Four of these clamp a servo motor's aluminium frame between its front flange and rear bracket. With 50,000 motors a year, 200,000 are needed.

Measured along the screw from the flange's inner face, rearward positive:
- flange: blind M3 thread, 7.8 mm deep;
- frame and bracket: 3.4 mm clearance holes;
- bracket: head seat at 78 mm, in a hole 5.3 mm across and 3 mm deep. A gasket lies over that face, so nothing may stand proud.

Loads:
- together they must hold 3.82 N m by friction between the end faces, at about 28 mm radius;
- the aluminium warms from 20 to 100 °C and grows more than steel.

At 1600 N each, four screws hold 4 × 1600 × 0.1 × 0.028 = 18 N m, nearly five times the need. Warming adds at most 11.7 × 10⁻⁶ × 80 × 205,000 = 190 MPa in the shank, or 1100 N. At 2700 N the M3 thread sees 540 MPa, below the 640 MPa yield of class 8.8.

This length calls for a special screw, and the quantity suits cold heading from 23MnB4 wire. The 2.7 mm shank is the blank for the rolled thread, so it needs no second diameter. It is 85 mm long under the head, which puts 7 mm into the flange without bottoming; 12 mm is threaded.

The head is 5 mm across and 3 mm high, flush in its hole, with a 2.5 mm hexagon socket. Its small ring of contact, 10.6 mm², then presses at up to 255 MPa. That is high for cast aluminium, so clamp loss after warm running has to be tested.

The part in build123d (millimetres):

```python
"""Tie screw. M3 through-bolt, longer than the stock sizes; its shank is the blank for the rolled thread.
z = 0 lies under the head, 78 mm behind the flange's inner face; +z points rearward."""

import math
from build123d import *

LEAD_IN = 0.3
CAP_HEAD = {2: (3.8, 1.5), 2.5: (4.5, 2), 3: (5.5, 2.5)}  # diameter, key
TIE_LENGTH = 85
TIE_HEAD_D = 5
TIE_SINK = 3


def half_section(points, rounded=(), radius=0.8):
    """A section (r, z) to revolve about z; the corners numbered in `rounded` get the radius."""
    with BuildSketch(Plane.XZ) as section:
        Polygon(*points, align=None)
        if rounded:
            fillet([v for v in section.vertices() if any(math.dist((v.X, v.Y), points[k]) < 1e-6 for k in rounded)], radius)
    return section.sketch


TIE_SHANK_D, TIE_ROLLED, TIE_SOCKET = 2.7, 12, 1.6

head, key, shank, start = TIE_HEAD_D, CAP_HEAD[3][1], TIE_SHANK_D / 2, TIE_ROLLED - TIE_LENGTH
section = [(0, -TIE_LENGTH), (3 / 2, -TIE_LENGTH), (3 / 2, start), (shank, start), (shank, 0), (head / 2, 0), (head / 2, TIE_SINK - LEAD_IN), (head / 2 - LEAD_IN, TIE_SINK), (0, TIE_SINK)]
with BuildPart() as screw:
    revolve(half_section(section, (4,), 0.2), Axis.Z)
    with BuildSketch(Plane.XY.offset(TIE_SINK)):
        RegularPolygon(key / 2, 6, major_radius=False)
    extrude(amount=-TIE_SOCKET, mode=Mode.SUBTRACT)

result = screw.part
```
